Ten colour LEDs on a ring board must light twelve windows round the roof of a toy car. Heights are from the board's top face, positions from the car's centre.
- Roof: underside at 5.2 mm, top at 6.4 mm, with rounded edges.
- Windows: a band 1.8 to 3.9 mm inside the 50 × 70.5 mm outline, cut by bridges 2.6 mm wide at ±9.4 and ±28.2 mm along the sides and at ±9.4 mm across the ends.
- LEDs, up to 1 mm tall: six at x 0 and ±18.4, y ±31.7; four at x ±21.4, y ±27.5.
- Display: 45.8 × 51 mm, in the way up to 3.8 mm. Its glass runs on up to the roof from x −18.8 to 21.0.
- No LED fits beside the display, yet three windows on each long side lie there.
- Children press on the roof; the part must not splinter.
- It should look dark when unlit.

Six windows have no LED beneath them, so the part has to carry light sideways. I make one ring with twelve teeth that fill the windows and end 0.2 mm below the roof's top.

At the ends the ring stands on the board, with rooms 1.1 mm high over the LEDs. Along the sides it rises over the display's edge and becomes a pipe up to 1.3 mm high and about 2 mm wide, which runs on under the roof's bridges. Above each of the four side LEDs a 45° face turns the light into the pipe. The middle window of each side is farthest from both its LEDs; its brightness is to be tested.

Tinted polycarbonate looks smoky when dark and is tougher under a hand than acrylic. The teeth have 0.17 mm at each end and about 0.1 mm at each flank, so the roof locates the ring, and the board beneath holds it up without glue. No face is undercut, which suits a plain two-part injection mould. Upright, the teeth's ends, up to 2.7 mm high, and the walls of the LED rooms, 1.1 mm high, would drag in it: so they have 0.5° of draft, which takes only 0.02 mm off a tooth's end.

The model, in build123d:

```python
"""Light guide. One ring with twelve teeth that fill the windows; its ends stand on the light board.
Its sides are light pipes over the display's edges: a 45 degree face above each side LED turns the light into them.
z = 0 is the ground; the light board's top face is at z = 35.8"""

import math
from functools import cache
from build123d import *

SIDES = (1, -1)
DRAFT, RIB_DRAFT = 1.0, 0.5
GAP = 0.1  # between mouldings that nest
WIDTH, LENGTH, HEIGHT, CORNER_R = 50, 70.5, 40, 4.5
BOTTOM = 2.2
TOP = BOTTOM + HEIGHT
TOP_R = 4
BAND_Z, BAND = 20.6, 1.6
SEAM = BAND_Z + BAND
UPPER_WALL, ROOF, ROOF_R = 1.5, 1.2, 2.1
CEILING = TOP - ROOF
LIGHT_OUT, LIGHT_IN, LIGHT_SUNK = 1.8, 3.9, 0.2  # light windows, in from the outline
LIGHT_L, LIGHT_GAP = 16.2, 2.6
LIGHT_PITCH = LIGHT_L + LIGHT_GAP
THIN_BOARD = 0.8
LIGHT_BOARD_Z = 35
LIGHT_BOARD_TOP = LIGHT_BOARD_Z + THIN_BOARD
LED_X, LED_Y, LED_CORNER_X = 21.4, 31.7, 18.4
SIDE_LEDS = [(s * LED_X, t * 1.5 * LIGHT_PITCH - t * 0.7) for s in SIDES for t in SIDES]
END_LEDS = [(k * LED_CORNER_X, s * LED_Y) for s in SIDES for k in (-1, 0, 1)]
LED_ROOM, LED_ROOM_H, GUIDE_SHOULDER = 8, 1.1, 39.3
DISPLAY_L = 51
GLASS_T = 1.4
DISPLAY_TOP = CEILING - GLASS_T


def plan(inset, z=0):
    """The body's outline, drawn in by inset."""
    with BuildSketch(Plane.XY.offset(z)) as sketch:
        RectangleRounded(WIDTH - 2 * inset, LENGTH - 2 * inset, CORNER_R - inset)
    return sketch.sketch


def patches(points, w, l, z=0, r=0):
    with BuildSketch(Plane.XY.offset(z)) as sketch:
        with Locations(*points):
            RectangleRounded(w, l, r) if r else Rectangle(w, l)
    return sketch.sketch


def section(points, plane=Plane.XZ):
    with BuildSketch(plane) as sketch:
        with BuildLine():
            Polyline(*points, close=True)
        make_face()
    return sketch.sketch


@cache
def upper_skin(sunk=0):
    with BuildPart() as skin:
        extrude(plan(sunk, SEAM), TOP - sunk - SEAM, taper=DRAFT)
        fillet(skin.edges().group_by(Axis.Z)[-1], TOP_R - sunk)
    return skin.part


@cache
def upper_room():
    with BuildPart() as room:
        extrude(plan(UPPER_WALL, SEAM), CEILING - SEAM, taper=DRAFT)
        fillet(room.edges().group_by(Axis.Z)[-1], ROOF_R)
    return room.part


def light_bars(width, z):
    """The twelve bridges between the light segments."""
    with BuildSketch(Plane.XY.offset(z)) as bars:
        with Locations(*[(s * WIDTH / 2, (k - 1.5) * LIGHT_PITCH) for s in SIDES for k in range(4)]):
            Rectangle(2 * LIGHT_IN + 1, width)
        with Locations(*[(s * LIGHT_PITCH / 2, t * LENGTH / 2) for s in SIDES for t in SIDES]):
            Rectangle(width, 2 * LIGHT_IN + 1)
    return bars.sketch


@cache
def guide_rooms():
    """Room under the light guide for each LED, and for the display's long edges"""
    ends = [(x - math.copysign(LED_ROOM / 4, x) * bool(x), y) for x, y in END_LEDS]
    with BuildPart() as rooms:
        extrude(patches(SIDE_LEDS, 6, LED_ROOM / 2, LIGHT_BOARD_TOP), LED_ROOM_H, taper=RIB_DRAFT)
        extrude(patches(ends, LED_ROOM, 6, LIGHT_BOARD_TOP), LED_ROOM_H, taper=RIB_DRAFT)
        extrude(patches([(0, 0)], WIDTH, DISPLAY_L + 4 * GAP, LIGHT_BOARD_TOP), DISPLAY_TOP + GAP / 2 - LIGHT_BOARD_TOP, taper=RIB_DRAFT)
    return rooms.part


crest = 1.5 * LIGHT_PITCH - LIGHT_GAP / 2 - 1.5 * GAP
foot = crest + CEILING - GUIDE_SHOULDER
with BuildPart() as pipes:
    extrude(section([(-foot, GUIDE_SHOULDER), (foot, GUIDE_SHOULDER), (crest, CEILING), (-crest, CEILING)], Plane.YZ), WIDTH / 2, both=True)
    add(Pos(0, 0, -GAP / 2) * upper_room(), mode=Mode.INTERSECT)
with BuildPart() as bridges:
    extrude(light_bars(LIGHT_GAP + 3 * GAP, GUIDE_SHOULDER), TOP_R, taper=-RIB_DRAFT)  # wider at the top: draft for the teeth's ends
    add(pipes.part, mode=Mode.SUBTRACT)
with BuildPart() as guide:
    extrude(plan(LIGHT_OUT + GAP / 2, LIGHT_BOARD_TOP), TOP - LIGHT_BOARD_TOP, taper=RIB_DRAFT)
    extrude(plan(LIGHT_IN - GAP / 2, LIGHT_BOARD_TOP), TOP - LIGHT_BOARD_TOP, taper=-RIB_DRAFT, mode=Mode.SUBTRACT)
    add(upper_skin(LIGHT_SUNK), mode=Mode.INTERSECT)
    add(bridges.part, mode=Mode.SUBTRACT)
    add(guide_rooms(), mode=Mode.SUBTRACT)

result = guide.part
```
